- Where it goes: between the rim of a motor's terminal box and its flat lid.
- Datum: the box's middle.
- Rim: 56 mm square outside, corners of 3 mm radius, wall 2.2 mm thick, with a screw boss in each corner that reaches 3 mm inward of its screw's axis.
- Gap between rim and lid: 1 mm, set by metal feet on the lid, 5 mm across, at (±22, -22) and (±20, 22). The lid's screws run through the feet, which must stand on the rim itself.
- Inside, wires and a connector need the opening; a cable gland's boss, 20 mm across with a 0.5 mm fillet at its root, dips in at (13, 0).
- The lid is opened for service and closed again.
- Splashes to IP54.
- 1,500 a year.

The seal has to work at a fixed 1 mm and recover when the lid is opened. Closed-cell EPDM foam of 1.5 mm, squeezed by a third, does both. It is die cut from sheet in one stroke with all its holes.

The outside follows the rim. A strip as narrow as the 2.2 mm wall would be limp and hard to lay straight, so the gasket reaches 2.7 mm further inward and is 4.9 mm wide along the sides. The opening is still 46 mm across, but between straight sides the gland's boss wouldn't pass freely: it reaches 23 mm from the middle, and 23.5 mm with its fillet, while the foam's edge stands at 23.1 mm. The boss could catch the foam and drag it into the box. So the gasket has two round notches, 22 mm across about (13, 0) and (-13, 0), which clear the boss by 1 mm and its fillet by 0.5 mm, and leave the strip 4 mm wide there. The second is needed because the holes also fit with the gasket turned over, which would put a single notch on the wrong side.

At the corners the foam widens round the bosses. Holes of 5.3 mm let the lid's 5 mm feet through to the rim, and leave at least 3 mm of foam around each. Inward of the feet, though, only 0.35 mm of that foam lies on the boss, too little to keep out water that creeps in along the lid's screws. So IP54 isn't assured there, and no change to the gasket alone would cure it. Larger bosses would stop the connector's plug from being drawn out of its socket. The lead engineer is asked to decide, before lid, box and gasket are made, whether the screws move 1.5 mm outward both ways with their feet and holes, to (±23.5, -23.5) and (±21.5, 23.5), while bosses and foam keep their inner edges. That would give 1.85 mm of foam on the boss inward of each hole, and leave as much between hole and outer edge. Until it is agreed for all three parts, the gasket's holes stay where the lid has its feet. As two of the holes stand closer together, the gasket fits only the right way round and shows at once if it is turned.

CAD program (CadQuery, mm):

```python
"""Lid gasket."""

import cadquery as cq

BOX_W = 56
BOX_CORNER = 3
BOX_WALL = 2.2
BOX_BOSS = 3
LID_GASKET_T = 1.5
LID_FOOT = 5
FOOT_ROOM = 0.3
GLAND_X = 13
GLAND_BOSS = 20
GLAND_ROOM = 2  # clears the boss's 0.5 fillet too
LID_GASKET_LAP = 2.7
LID_GASKET_ROUND = 0.8
LID_PITCH, LID_KEY = 44, 2  # the two screws at +y stand closer together, so that the lid goes on one way only
LID_SCREWS = [(i * (LID_PITCH / 2 - LID_KEY * (j > 0)), j * LID_PITCH / 2) for i in (-1, 1) for j in (-1, 1)]


def box_opening(height, inset, radius):
    """The box's mouth, between its four screw bosses."""
    width = BOX_W - 2 * (BOX_WALL + inset)
    opening = cq.Workplane("XY").rect(width, width).extrude(height)
    for x, y in LID_SCREWS:
        boss = (
            cq.Workplane("XY")
            .center(x / abs(x) * BOX_W / 2, y / abs(y) * BOX_W / 2)
            .rect(*[BOX_W - 2 * (abs(v) - BOX_BOSS - inset) for v in (x, y)])
            .extrude(height)
            .edges("|Z")
            .fillet(BOX_BOSS + inset)
        )
        opening = opening.cut(boss)
    return (
        opening.edges("|Z")
        .filter(lambda e: max(abs(e.Center().x), abs(e.Center().y)) > width / 2 - 1e-4)
        .fillet(radius)
    )


screw_holes = cq.Workplane("XY").pushPoints(LID_SCREWS).circle((LID_FOOT + FOOT_ROOM) / 2).extrude(LID_GASKET_T)

# Notches for the gland's boss, on both sides because the gasket also fits turned over
gland_notches = (
    cq.Workplane("XY")
    .pushPoints([(GLAND_X, 0), (-GLAND_X, 0)])
    .circle((GLAND_BOSS + GLAND_ROOM) / 2)
    .extrude(LID_GASKET_T)
)

gasket = (
    cq.Workplane("XY")
    .rect(BOX_W, BOX_W)
    .extrude(LID_GASKET_T)
    .edges("|Z")
    .fillet(BOX_CORNER)
    .cut(box_opening(LID_GASKET_T, LID_GASKET_LAP, LID_GASKET_ROUND))
    .cut(screw_holes)
    .cut(gland_notches)
)

result = gasket
```
